Each drive wheel of a patrol robot hangs on a swinging plate, and this part is the hinge between that plate and a fork under the chassis. The fork measures 76.2 mm over its outer faces and has 6.35 mm legs with reamed 12 mm bores; between them the plate carries two lined 12 mm bushes, each 12 mm long, with their outer ends 62.9 mm apart. Counting from the fork's outboard face, a castor leaves 10 mm of room outside it, and at the other end the neighbouring hinge leaves 6.9 mm beyond the fork. Braking over a 5 mm strip loads each bush with up to 500 N across the hinge line, while the plate rocks by less than 4 degrees either way. Wet floors are close below, and the hinge must come apart for service. Two per robot make 120 a year.

The bores settle the diameter, so what remains is how to hold the part in, and in what metal. I turn it from 303 stainless, which cuts freely and needs no coating that would eat into the fit in the bushes. The shank is 11.96 mm.

One end has a head, 16 mm across and 2 mm thick, which stays clear of the castor. The other has a 9 mm groove for an E-clip, starting 76.9 mm from the head, so the fork keeps 0.7 mm of play and is not pinched. The shank ends at 81 mm, 4.8 mm beyond the fork and inside the room there. A 1 mm chamfer leads it through the bores.

Bending is mild: 500 N acts 9.5 mm from the middle of the leg, and 4,750 N mm over 168 mm³ gives 28 MPa. The bushes see 500/(12 × 12) = 3.5 MPa.

CAD program (FreeCAD, mm):

```python
"""Pivot pin."""

import FreeCAD as App
import Part
from FreeCAD import Vector

PIVOT_D = 12
FORK_W = 76.2


def turned(profile):
    """A piece revolved about z from (radius, z) points."""
    points = [Vector(r, 0, z) for r, z in profile]
    face = Part.Face(Part.makePolygon(points + points[:1]))
    return face.revolve(Vector(0, 0, 0), Vector(0, 0, 1), 360)


def ring(outer, bore, low, high):
    return turned([(bore / 2, low), (outer / 2, low), (outer / 2, high), (bore / 2, high)])


PIN_R, PIN_GROOVE, PIN_L = PIVOT_D / 2 - 0.02, (9, FORK_W + 0.7, FORK_W + 1.85), 81  # DIN 6799 groove: diameter, from, to
PIN = [(0, -2), (7.9, -2), (8, -1.9), (8, 0), (PIN_R, 0), (PIN_R, PIN_L - 1), (PIN_R - 1, PIN_L), (0, PIN_L)]

pin = turned(PIN).cut(ring(2 * PIVOT_D, *PIN_GROOVE))

result = pin
Part.show(result)
```
